Players will try to get free balls by reaching up the pickup tray of our football table. We need a barrier that lets a ball out and keeps an arm from the ball store behind.

Datum: table centre line for x (negative towards the player), floor for z. The pickup opening is in a wall at x −349 and reaches from z 590 to 670. The store's moving trough comes no nearer than x −75. The tray between them slopes up from the player at 4 degrees; its surface is at z 579.3 at x −250. Balls are 35 mm across and come down anywhere over the tray's width. Bulkheads 400 mm apart stand on both sides, and their tops are at z 755; stay below that beside them, because a lid closes over them. Its beams come down to z 769 above them and 2 mm inside them; between the beams its underside is at z 799.

A hand may push on the lower edge with 100 N. Fingers will feel along that edge. 2,000 a year, indoors.

An upright sheet at x −250 leaves about 100 mm behind the opening for a hand to gather balls. I make it from 1.5 mm aluminium 5052, laser cut, bent and powder coated.

Beside the bulkheads it reaches from z 620 to 751, almost to their tops. The lid is 48 mm above that, which would let a hand over the top. So the sheet rises to z 790 over the middle 380 mm, which leaves 9 mm under the lid and 8 mm to each of its beams. Its lower edge is a 24 mm flange turned away from the player. The tray rises beneath this flange, so the gap is smallest at its far edge: 39 mm, 4 more than a ball.

The flange does two jobs. Fingers meet a round bend first, and it stiffens the span: 100 N in the middle of 400 mm gives 10,000 Nmm, and the flange alone, with 144 mm³, sees about 70 MPa. That is well below this alloy's yield.

The flange's far edge is still a cut one, only 24 mm further in, and if left sharp it can hurt fingers that curl round it. So all cut edges are rounded to 0.5 mm before coating.

Matching flanges at the sides lie against the bulkheads, with two screw holes in each. At 400 mm over them the guard would fill the whole space, and the coating adds 0.1 to 0.2 mm. So it is made 399 mm wide, and drops in with at least 0.8 mm to spare.

The model, in CadQuery, shows the rounding only on the flanges' far edges and the top edge:

```python
"""Hand guard, modelled lying flat.

When fitted, +x points down to the tray and +z away from the player.
The origin is then at x -250, z 623 on the table, midway between the bulkheads.
"""

import cadquery as cq
import math

BULKHEAD_Y = 200
TRAY_T = 1.5
GUARD_L = 128
GUARD_H = 24
GUARD_SCREWS = [(-20, 14), (-112, 14)]
SIDE_GAP = 0.5  # to each bulkhead, so that the coated guard drops in
MIDDLE = (39, 380)  # rise above the rest of the sheet, and width, between the lid's beams
EDGE_R = 0.5  # on all cut edges before coating; drawn on the flanges' far edges and the top edge


def flange(start, end, height, t):
    """A flange bent up at one thickness' radius from an edge of a sheet that lies to the left of start -> end."""
    along = cq.Vector(*end) - cq.Vector(*start)
    plane = cq.Plane(origin=(*start, 0), xDir=(along.y, -along.x, 0), normal=-along)
    s = math.sqrt(0.5)
    return (
        cq.Workplane(plane)
        .moveTo(0, 0)
        .threePointArc((2 * t * s, 2 * t * (1 - s)), (2 * t, 2 * t))
        .lineTo(2 * t, height)
        .lineTo(t, height)
        .lineTo(t, 2 * t)
        .threePointArc((t * s, t * (2 - s)), (0, t))
        .close()
        .extrude(-along.Length)
        .faces(">Z")
        .edges()
        .fillet(EDGE_R)
    )


def pan(length, height, screws):
    """A sheet that spans the bulkheads, with a flange at each side and one across its +x end."""
    t = TRAY_T
    half = BULKHEAD_Y - SIDE_GAP - 2 * t
    sheet = (
        cq.Workplane("XY")
        .center(-length / 2, 0)
        .rect(length, 2 * half)
        .extrude(t)
        .edges("|Z")
        .chamfer(3)
    )
    for start, end in [((3 - length, -half), (-3, -half)), ((0, 3 - half), (0, half - 3)), ((-3, half), (3 - length, half))]:
        sheet = sheet.union(flange(start, end, height, t))
    holes = cq.Workplane("XZ").pushPoints(screws).circle(5 / 2).extrude(BULKHEAD_Y + 1, both=True)
    return sheet.cut(holes)


def make_guard():
    """Stands over the tray: a ball rolls under it, and its higher middle keeps a hand from going over it to the ball store."""
    rise, width = MIDDLE
    middle = (
        cq.Workplane("XY")
        .center(-GUARD_L - rise / 2, 0)
        .rect(rise, width)
        .extrude(TRAY_T)
        .edges("|Z and <X")
        .chamfer(3)
        .faces("<X")
        .edges("|Y")
        .fillet(EDGE_R)
    )
    return pan(GUARD_L, GUARD_H, GUARD_SCREWS).union(middle)


result = make_guard()
```
